A toy robot's right arm is a stiff, hollow, bent arm with a hand that the child turns and that stays where it is set. This piece is the half that faces away from the body. Datum: the shoulder axis, on the plane where the halves meet; x rearward, y up, depth outward.

- Inner half's rim: discs of 29 mm at the shoulder, 18 at the elbow (−5, −37) and 11 at the wrist (−33, −24), joined by the limbs.
- Fixing points: (0, 0) and (−16, −31.9). The arm's pivot stands behind the first, so no tool reaches it from the body's side.
- Hand: soft plastic, hub 9 mm across and 2.7 to each side of the plane, with a 3.9 mm peg to 5.8 deep.
- A rubber ring, 4 mm bore and 1.5 mm cord, lies on that peg. It needs 20% squeeze to press the hub against the inner half.
- Knocks and falls; 100,000 a year.

The wrist sets the one precise depth. The hub ends 2.7 mm deep, and a 7.4 mm pocket has its floor at 3.9 mm. That leaves 1.2 mm for the 1.5 mm cord, the 20% squeeze asked for. A 4.2 mm hole behind it carries the peg, and a 14 mm recess lets the hand turn.

The two screws enter from opposite sides. At the shoulder the pivot blocks the inner side, so the head sits in a well in this half. In the forearm this half has the boss, and the screw comes from the body's side, where it is hidden.

The shell is an ABS moulding with a 1.5 mm wall. Shoulder and elbow are flat discs about 8.5 mm deep with rounded edges, and a raised ridge runs down the upper arm. Everything draws outward, so a plain two-part mould does.

The model, in CadQuery:

```python
"""Right arm outer. It is drawn with its depth toward +z and then mirrored, so in the result outward is -z."""

import math
import cadquery as cq

DRAFT = 0.75  # ribs, bosses and bores
SKIN_DRAFT = 3  # sculpted skins, at the parting
PILOT, CLEAR, BOSS, WELL = 1.75, 2.5, 4.6, 4.8  # tapping screw 2.2 x 6.5
SPIGOT, SEAT = 1.0, 1.4  # a boss enters its well, and the floor under the screw's head
RING_CORD = 1.5
SHOULDER_D, ARM_DEEP, ARM_WALL = 29, 8.5, 1.5
ELBOW, ELBOW_D, WRIST, WRIST_D = (-5, -37), 18, (-33, -24), 11
UPPER_ARM = [(-3, -13, 8, 8.2), (-14, -13.5, 4.5, 8.2), (-24, -12, 3, 7.8), (-31, -11, 2.5, 7.4), (-37, -11, 2, 7)]  # y, front, rear, depth
ARM_RIDGE = [(-1, -7, -3, 7.5), (-7, -11, -4.5, 9.4), (-16, -12, -5.5, 9.2), (-25, -10.5, -5, 8.6), (-33, -8, -4.5, 6)]
FOREARM = (13, 7.5, 8.5, 7.4)  # width and depth at the elbow, at the wrist
WRIST_GAP, WRIST_PEG = 2.7, 4
WRIST_RING, WRIST_RING_GAP = 4, 1.2  # friction O-ring 4 x 1.5 and the gap that squeezes it
ARM_SCREWS = [(0, 0), (-16, -31.9)]
SCREW_TOP = 5.9  # the skin over the screws


def cos(degrees):
    return math.cos(math.radians(degrees))


def sin(degrees):
    return math.sin(math.radians(degrees))


def tan(degrees):
    return math.tan(math.radians(degrees))


def polar(radius, angle, centre=(0, 0)):
    return centre[0] + radius * cos(angle), centre[1] + radius * sin(angle)


def bearing(a, b):
    """The direction from a to b, in degrees."""
    return math.degrees(math.atan2(b[1] - a[1], b[0] - a[0]))


def pin(at, z0, z1, d, grow=0):
    """A round feature along z, d across at z0. grow 1 or -1: it widens or narrows toward z1 by the draft."""
    foot, height = cq.Vector(*at, z0), z1 - z0
    if not grow:
        return cq.Solid.makeCylinder(d / 2, height, foot)
    return cq.Solid.makeCone(d / 2, d / 2 + grow * tan(DRAFT) * height, height, foot)


def arch(ax, ay, bx, by, high, base):
    """A section that stands on the line from a to b, with flanks rounded like an ellipse."""
    a, b, up = cq.Vector(ax, ay, base), cq.Vector(bx, by, base), cq.Vector(0, 0, high)
    half = (b - a) * 0.5
    lean = half.normalized() * min(tan(SKIN_DRAFT) * high, 0.04 * half.Length)
    crown = cq.Edge.makeSpline(
        [a, a + half + up, b],
        tangents=[(up + lean) * 3.6, half * 3.3, (lean - up) * 3.6],
        parameters=[0, 0.5, 1],
        scale=False,
    )
    return cq.Wire.assembleEdges([crown, cq.Edge.makeLine(b, a)])


def even(rows, count):
    """Rows at even steps, on curves that pass through the given ones and never overshoot them."""
    steps = [max(math.dist(a[0:2], b[0:2]), math.dist(a[2:4], b[2:4])) + 0.5 * abs(a[4] - b[4]) for a, b in zip(rows, rows[1:])]
    rates = [[(v - u) / h for u, v in zip(a, b)] for a, b, h in zip(rows, rows[1:], steps)]
    slopes = [rates[0], *([2 * p * q / (p + q) if p * q > 0 else 0 for p, q in zip(a, b)] for a, b in zip(rates, rates[1:])), rates[-1]]
    out = []
    for i in range(count):
        s, k = i * sum(steps) / (count - 1), 0
        while k < len(steps) - 1 and s > steps[k]:
            s, k = s - steps[k], k + 1
        t, h = s / steps[k], steps[k]
        out.append([(1 + 2 * t) * (1 - t) ** 2 * a + t * (1 - t) ** 2 * h * p + t * t * (3 - 2 * t) * b + t * t * (t - 1) * h * q for a, b, p, q in zip(rows[k], rows[k + 1], slopes[k], slopes[k + 1])])
    return out


def skin(rows, wall, count):
    """Half of a sculpted body, lofted through rows (ax, ay, bx, by, high).
    wall: that far under the surface, and a little past the parting and the ends."""
    laid, sink = [], 0.4 * wall
    for k, r in enumerate(rows):
        before, after = rows[max(k - 1, 0)], rows[min(k + 1, len(rows) - 1)]
        way = bearing(r[0:2], r[2:4])
        steep = [min(1 / abs(sin(bearing(before[i:i + 2], after[i:i + 2]) - way)), 2.2) for i in (0, 2)]
        run = math.dist([before[0] + before[2], before[1] + before[3]], [after[0] + after[2], after[1] + after[3]]) / 2
        rise = math.hypot(1, (after[4] - before[4]) / run)
        laid.append([*polar(wall * steep[0], way, r[0:2]), *polar(-wall * steep[1], way, r[2:4]), r[4] - wall * rise + sink])
    for end, inner in ((0, 1), (-1, -2)):
        r, n = laid[end], laid[inner]
        out = bearing(r[0:2], r[2:4]) + 90
        out += 180 * (cos(out - bearing((n[0] + n[2], n[1] + n[3]), (r[0] + r[2], r[1] + r[3]))) < 0)
        laid[end] = [*polar(0.6 * wall, out, r[0:2]), *polar(0.6 * wall, out, r[2:4]), r[4]]
    return cq.Solid.makeLoft([arch(*r, -sink) for r in even(laid, count)])


def knob(at, z0, z1, d, edge):
    """A drafted round boss with a rounded edge."""
    lean = 2 * DRAFT
    centre = (d / 2 - tan(lean) * (z1 - z0) - edge * tan(45 - lean / 2), z1 - edge)
    return (
        cq.Workplane("XZ")
        .moveTo(0, z0)
        .lineTo(d / 2, z0)
        .lineTo(*polar(edge, lean, centre))
        .threePointArc(polar(edge, 45 + lean / 2, centre), (centre[0], z1))
        .lineTo(0, z1)
        .close()
        .revolve(360, (0, 0, 0), (0, 1, 0))
        .translate((*at, 0))
        .val()
    )


def upright(rows):
    """Rows for a body along y, from (y, front, rear, depth)."""
    return [(front, y, rear, y, deep) for y, front, rear, deep in rows]


def arm_skin(wall=0.0):
    way, (w0, d0, w1, d1) = bearing(ELBOW, WRIST), FOREARM
    ends = [(ELBOW, w0, d0), (polar(17, way, ELBOW), (w0 + w1) / 2 + 0.5, d0), (polar(-5.5 if wall else -0.5, way, WRIST), w1, d1)]
    forearm = [(*polar(w / 2, way + 90, at), *polar(w / 2, way - 90, at), d) for at, w, d in ends]
    joints = [((0, 0), SHOULDER_D, ARM_DEEP, 4.6 + wall / 2), (ELBOW, ELBOW_D, ARM_DEEP - 0.1, 6.5)]
    if not wall:
        joints.append((WRIST, WRIST_D, ARM_DEEP, 4.9))
    knobs = [knob(at, -0.4 * wall, deep - wall, d - 2 * wall, edge - wall) for at, d, deep, edge in joints]
    return skin(upright(UPPER_ARM), wall, 8).fuse(skin(forearm, wall, 5), *knobs)


# One screw enters from each side: here its head sits in a well at the shoulder, and a boss takes the other
well_at, boss_at = ARM_SCREWS
well = pin(well_at, 0, SCREW_TOP + 8, WELL + 2.4, 1)
boss = pin(boss_at, 0, SCREW_TOP + 8, BOSS + 0.4, 1)

# A rib across the forearm, through the boss
rib_high = 12 - 0.3
rib_more = 2 * tan(DRAFT) * rib_high
rib = (
    cq.Workplane("XY", origin=(*boss_at, 0.3))
    .transformed(rotate=(0, 0, bearing(ELBOW, WRIST) + 90))
    .rect(16, 4.4)
    .workplane(offset=rib_high)
    .rect(16 + rib_more, 4.4 + rib_more)
    .loft(ruled=True)
    .val()
)

# The spigot that locates the boss in the well opposite
spigot_r = (BOSS - 0.02) / 2
spigot_end = spigot_r - tan(DRAFT) * (SPIGOT + 0.5)
spigot = (
    cq.Workplane("XZ")
    .polyline([(0, 0.5), (spigot_r, 0.5), (spigot_end, 0.3 - SPIGOT), (spigot_end - 0.3, -SPIGOT), (0, -SPIGOT)])
    .close()
    .revolve(360, (0, 0, 0), (0, 1, 0))
    .translate((*boss_at, 0))
)

# A tapping screw's hole, from its mouth at the spigot's end
pilot_end = SCREW_TOP - 1.2
pilot = cq.Solid.makeCone(
    (PILOT + 0.02) / 2,
    PILOT / 2 - tan(0.55) * (pilot_end + SPIGOT),
    pilot_end + SPIGOT + 1,
    cq.Vector(*boss_at, -SPIGOT - 1),
)

seat = SPIGOT + SEAT
holes = [
    pin(well_at, seat, SCREW_TOP + 20, WELL, 1),
    pin(well_at, -1, seat + 1, CLEAR),
    pin(well_at, -1, SPIGOT, BOSS + 0.2),
    pilot,
    pin(WRIST, 0, WRIST_GAP + WRIST_RING_GAP, WRIST_RING + 2 * RING_CORD + 0.4),
    pin(WRIST, -1, WRIST_GAP, WRIST_D + 3),
    pin(WRIST, 0, WRIST_GAP + 3.4, WRIST_PEG + 0.2),
]

half = (
    cq.Workplane(obj=arm_skin())
    .union(skin(upright(ARM_RIDGE), 0, 9))
    .cut(arm_skin(ARM_WALL).cut(well, boss, rib))
    .union(spigot)
)
for hole in holes:
    half = half.cut(hole)

result = half.mirror("XY")
```
